On a robot's wrist, the arm's fixed wiring and air line end, and a replaceable lead to the gripper plugs in. Both connections need a firm mount. The datum is the mount's front face, where it meets the wrist's floor.

- Floor: flat, with two M6 threads in line, 16 and 34 mm behind the front face.
- Electrical socket: M16 × 1.5 body, 19 mm hexagon, axis level and 72 mm above the floor.
- Air union: M22 × 1 body, 27 mm hexagon, axis level and 108 mm above the floor.
- Both are fixed by lock nuts from behind, and a fitter must be able to reach them with spanners.
- The lead and hose may pull with 40 N at the union's height.
- Wood dust, constant motion.
- Each robot has one; 300 robots a year.

A single bend does the job: a 44 mm foot on the floor and a 126 mm upright for the two connections. The strip is 34 mm wide, just over the union's hexagon, which is 31 mm across its corners.

The pull sets the thickness. 40 N at 105 mm above the foot gives 4.2 N m at the bend, and 3 mm of stainless 304 then sees about 82 MPa. With 2 mm it would be 185 MPa, too near this steel's yield for a part that is tugged all day.

It is laser cut and bent, then tumbled, with no coating to chip under the nuts. The connection holes are 16.5 and 22.5 mm. Their hexagons stay 9 mm apart, enough to turn one without the other. The 6.6 mm foot holes lie behind the upright, and the nearer screw's head clears the bend.

The model, in build123d:

```python
"""Outlet bracket."""

import math
from collections import namedtuple
from build123d import *

CLEAR = {3: 3.4, 4: 4.5, 5: 5.5, 6: 6.6, 8: 9, 10: 11, 12: 13.5, 16: 17.5, 20: 22}


def grid(at, xs, ys):
    return [at * Pos(x, y, 0) for x in xs for y in ys]


def pair(span):
    return -span / 2, span / 2


def corners(points, least=0.0):
    """Anticlockwise: each corner, the ways in and out, its turn, and its radius as far as the sides have room for it."""
    if sum(a[0] * b[1] - a[1] * b[0] for a, b in zip(points, points[1:] + points[:1])) < 0:
        points = points[::-1]
    spots, n = [Vector(p[0], p[1]) for p in points], len(points)
    sides = [spots[k] - spots[k - 1] for k in range(n)]
    turns = [math.atan2(a.cross(b).Z, a.dot(b)) for a, b in zip(sides, sides[1:] + sides[:1])]
    radii = [max(p[2] if len(p) > 2 else 0, least * (turn > 0)) for p, turn in zip(points, turns)]
    needs = [radius * abs(math.tan(turn / 2)) for radius, turn in zip(radii, turns)]
    room = [0.98 * sides[k].length / (needs[k] + needs[k - 1] or 1e-9) for k in range(n)]
    return [(spots[k], sides[k].normalized(), sides[(k + 1) % n].normalized(), turns[k], radii[k] * min(1, room[k], room[(k + 1) % n])) for k in range(n)]


def outline(points, inset=0.0, least=0.0):
    """A face through corners (x, y) or (x, y, radius), set in all round by inset."""
    bends = []
    for spot, way_in, way_out, turn, radius in corners(points, least):
        left_in, left_out = Vector(-way_in.Y, way_in.X), Vector(-way_out.Y, way_out.X)
        middle, radius = (left_in + left_out).normalized(), math.copysign(radius, turn)
        centre = spot + middle * ((radius or inset) / math.cos(turn / 2))
        bends.append([centre - way * (radius - inset) for way in (left_in, middle, left_out)] if radius else [centre])
    edges = []
    for bend, following in zip(bends, bends[1:] + bends[:1]):
        edges += [Edge.make_three_point_arc(*bend)] if len(bend) == 3 else []
        edges.append(Edge.make_line(bend[-1], following[0]))
    return Face(Wire(edges))


def oblong(x0, x1, y0, y1, radius=0):
    return [(x0, y0, radius), (x1, y0, radius), (x1, y1, radius), (x0, y1, radius)]


def turned(profile, at=Location()):
    """A profile (radius, z), revolved about Z."""
    with BuildPart() as solid:
        revolve(Plane.XZ * outline(profile), Axis.Z)
    return at * solid.part


def prism(points, z0, z1, at=Location()):
    with BuildPart() as solid:
        extrude(Pos(0, 0, z0) * outline(points), z1 - z0, dir=(0, 0, 1))
    return at * solid.part


LEAD_IN = 0.8


def pilot_drill(cut):
    """Diameter and depth of the hole that is drilled first."""
    if cut.kind == "tap":
        return round(cut.d - cut.pitch, 1), cut.depth + 2 * cut.pitch
    return (round(cut.d - (0.1 if cut.d < 13 else 0.5), 1), cut.depth + 1) if cut.kind == "ream" else (cut.d, cut.depth)


def cutter(cut):
    """The metal that a cut takes away, at one place."""
    if cut.kind == "flat":
        return prism(oblong(*pair(cut.d[0]), *pair(cut.d[1])), 0, cut.depth + 1)
    r, floor = cut.d / 2, -cut.depth - 0.5 * cut.through
    if cut.kind == "face":
        return turned([(0, 0), (r, 0), (r, cut.depth + 1), (0, cut.depth + 1)])
    mouth = [(r, -LEAD_IN), (r + LEAD_IN, 0), (0, 0)] if cut.kind == "seat" else [(r, 0.5), (0, 0.5)]
    if cut.through or cut.kind in ("seat", "pocket"):
        return turned([(0, floor), (r, floor), *mouth])
    d, depth = pilot_drill(cut)
    wall = [(d / 2, -depth), (d / 2, floor), (r, floor)] if cut.kind == "tap" else [(r, -depth)]
    return turned([(0, -depth - 0.3 * d), *wall, *mouth])


def machine(cuts):
    """Takes the cuts out of the part that is being built."""
    add([at * tool for cut in cuts.values() for tool in [cutter(cut)] for at in cut.places], mode=Mode.SUBTRACT)


OUTLET_SCREWS = grid(Location(), (-16, -34), (0,))
Strip = namedtuple("Strip", "spine width thickness holes")  # spine: (x, z) along the underside; holes: (leg, along it, y, diameter)


def legs(strip):
    """The start and direction of each leg, and the angle of each bend."""
    starts = [Vector(p) for p in strip.spine]
    ways = [(b - a).normalized() for a, b in zip(starts, starts[1:])]
    return starts, ways, [math.atan2(a.cross(b).Z, a.dot(b)) for a, b in zip(ways, ways[1:])]


UNION_D = 22
OUTLET_SOCKET_Z, OUTLET_UNION_Z = 72, 108
OUTLET_BRACKET = Strip([(-44, 0), (0, 0), (0, 126)], 34, 3, [(0, 44 + at.position.X, 0, CLEAR[6]) for at in OUTLET_SCREWS] + [(1, OUTLET_SOCKET_Z, 0, 16.5), (1, OUTLET_UNION_Z, 0, UNION_D + 0.5)])
strip = OUTLET_BRACKET
cuts = None

(starts, ways, turns), t = legs(strip), strip.thickness
underside, top = [], []
for start, way_in, way_out, turn in zip(starts, ways[:1] + ways, ways + ways[-1:], [0, *turns, 0]):
    over = start + Vector(-way_in.Y - way_out.Y, way_in.X + way_out.X).normalized() * (t / math.cos(turn / 2))
    underside.append((start.X, start.Y, (2 * t if turn > 0 else t) * bool(turn)))
    top.append((over.X, over.Y, (t if turn > 0 else 2 * t) * bool(turn)))
with BuildPart() as piece:
    extrude(Plane.XZ * outline(underside + top[::-1]), strip.width / 2, both=True)
    for leg, along, y, diameter in strip.holes:
        middle, way = starts[leg] + ways[leg] * along, ways[leg]
        with Locations(Plane((middle.X, y, middle.Y), z_dir=(-way.Y, 0, way.X))):
            Cylinder(diameter / 2, 3 * t, mode=Mode.SUBTRACT)
    if cuts:
        machine(cuts)

result = piece.part
```
